In the tip of a forklift's low load arm, this part holds the outer ring of a steered wheel station and passes up to 41 kN from the wheels into the arm. Measured from the vertical steering axis, the arm's front skin lies 197 mm ahead, its outer skin 207 mm outward and an upright wall 246 mm inward, while the rear is open; the slewing ring is 320 mm across, has eight M16 threads in its top face on a 280 mm circle, the first 22.5° from straight ahead, and leaves 45 mm between that face and the deck's underside. Over the ring the deck has an opening 320 mm wide with a screwed cover, whose 8 mm seat under the deck leaves a hole of 308 mm round the axis. An angle sensor with an M20 x 1.5 thread must sit exactly on the axis, and 40 are needed a year.

The ring has to sit flat and on centre, in a welded arm that will have moved with the heat. So I laser-cut a 25 mm S355 plate, weld it to the wall and both skins, and only then drill it and mill the seat. Two 11 mm holes on a diagonal hold it down for that.

The seat is a recess in the underside, 2 mm deep and 320.1 mm across, which centres the ring with 0.1 mm of play. Eight 17.5 mm holes let the screws come from above, through the deck's opening. Over the ring stand 23 mm of plate and 16 mm of screw head, 39 mm in all, so the heads stay under the deck. They reach 2 mm into the hole in the cover's seat and, at 304 mm across, clear it by 2 mm all round.

The plate fills the space between the three walls, so three edges can be welded. It ends 175 mm behind the axis, 15 mm beyond the recess. A 20 mm hole in the middle takes the sensor's thread.

CAD program (CadQuery, mm):

```python
"""Far ring plate.

The origin is the truck's, not the steering axis, which stands at LOAD_AXIS; -x is ahead and +y outward.
The plate's underside lies on z = 0.
"""

import math
import cadquery as cq

SIDES = (-1, 1)
HEAVY = 25
CLEAR = {3: 3.4, 4: 4.5, 5: 5.5, 6: 6.6, 8: 9, 10: 11, 12: 13.5, 16: 17.5, 20: 22}  # ISO 273, medium
ARM_TIP = -1490
ARM_Y1 = 1150
SKIN_T = 8
ARM_INSIDE = ARM_Y1 - SKIN_T
WALL_Y, WALL_T = 674, 15  # the upright wall: its face away from the ring, and its thickness
LOAD_AXIS = (-1285, 935)
RING_D = 320
RING_OUTER = 280
RING_HOLES = 8
RECESS = 2
PILOT_PLAY = 0.1


def circle_of(diameter, count, start=0.0, at=(0, 0)):
    """Points on a bolt circle."""
    turns = [math.radians(start + 360 * k / count) for k in range(count)]
    return [(at[0] + diameter / 2 * math.cos(a), at[1] + diameter / 2 * math.sin(a)) for a in turns]


def square_of(pitch, at=(0, 0)):
    return [(at[0] + x * pitch / 2, at[1] + y * pitch / 2) for x in SIDES for y in SIDES]


def ring_circle(diameter, at=(0, 0)):
    return circle_of(diameter, RING_HOLES, 180 / RING_HOLES, at)


def span(x0, x1, y0, y1):
    """A rectangle from edge to edge."""
    return cq.Workplane("XY").moveTo(x0, y0).rect(x1 - x0, y1 - y0, centered=False)


recess = cq.Workplane("XY").moveTo(*LOAD_AXIS).circle((RING_D + PILOT_PLAY) / 2).extrude(RECESS)

plate = (
    span(ARM_TIP + SKIN_T, LOAD_AXIS[0] + 175, WALL_Y + WALL_T, ARM_INSIDE)
    .pushPoints(ring_circle(RING_OUTER, LOAD_AXIS))
    .circle(CLEAR[16] / 2)
    .pushPoints([LOAD_AXIS])
    .circle(20 / 2)
    .pushPoints(square_of(290, LOAD_AXIS)[::3])  # they hold it down for milling
    .circle(CLEAR[10] / 2)
    .extrude(HEAVY)
    .cut(recess)
)

result = plate
```
